Two lithium cells lie side by side on a steel tray inside a robot's base, and need something soft under them so that they neither rattle nor chafe. Take the tray's top as height 0 and the middle between the cells as origin.

Each cell is 14.5 mm across and 50 long, with its axis 8 mm to either side. A slotted plate presses them down from above and holds their undersides at height 1.7. The plate stands on two spacers, 7 mm across, at 31 mm from the origin along the cells' length; they must stand on bare steel. There is room for 44 × 80 mm. The robot shakes the tray whenever it moves. Dry, with some oil mist. We build 300 robots a year, with one of these in each.

The cells stop 1.7 mm above the tray, so a 2 mm sheet is squeezed by 0.3 mm, or 15%, along each cell. That holds them without a hard clamp on their cans and takes up small differences in diameter. Nitrile rubber stands the oil mist.

It is laser-cut from sheet, which needs no tool for 300 small pieces. The outline is 34 × 76 mm with 4 mm corners: wide enough for both cells, and long enough to surround the spacers. Two 7 mm holes let the spacers through to the steel, so the plate's height doesn't depend on the rubber. They also locate the pad, which needs no glue.

The part in FreeCAD (millimetres):

```python
"""Cell pad. The middle between the cells lies at x = -50, y = 50, and the cells run along y; the tray's top is z = 0."""

import FreeCAD as App
import Part
from FreeCAD import Vector

CELL_PLATE = (-67, -33, 12, 88, 4)  # u0, u1, v0, v1, r
CELL_PAD_T, CELL_SPACER_D = 2, 7
CELL_BOLTS = ((-50, 19), (-50, 81))

u0, u1, v0, v1, r = CELL_PLATE
pad = Part.makeBox(u1 - u0, v1 - v0, CELL_PAD_T, Vector(u0, v0, 0))
corners = [e for e in pad.Edges if abs(e.Vertexes[0].Z - e.Vertexes[1].Z) > CELL_PAD_T / 2]
pad = pad.makeFillet(r, corners)

for x, y in CELL_BOLTS:
    pad = pad.cut(Part.makeCylinder(CELL_SPACER_D / 2, CELL_PAD_T + 2, Vector(x, y, -1)))

result = pad
Part.show(result)
```
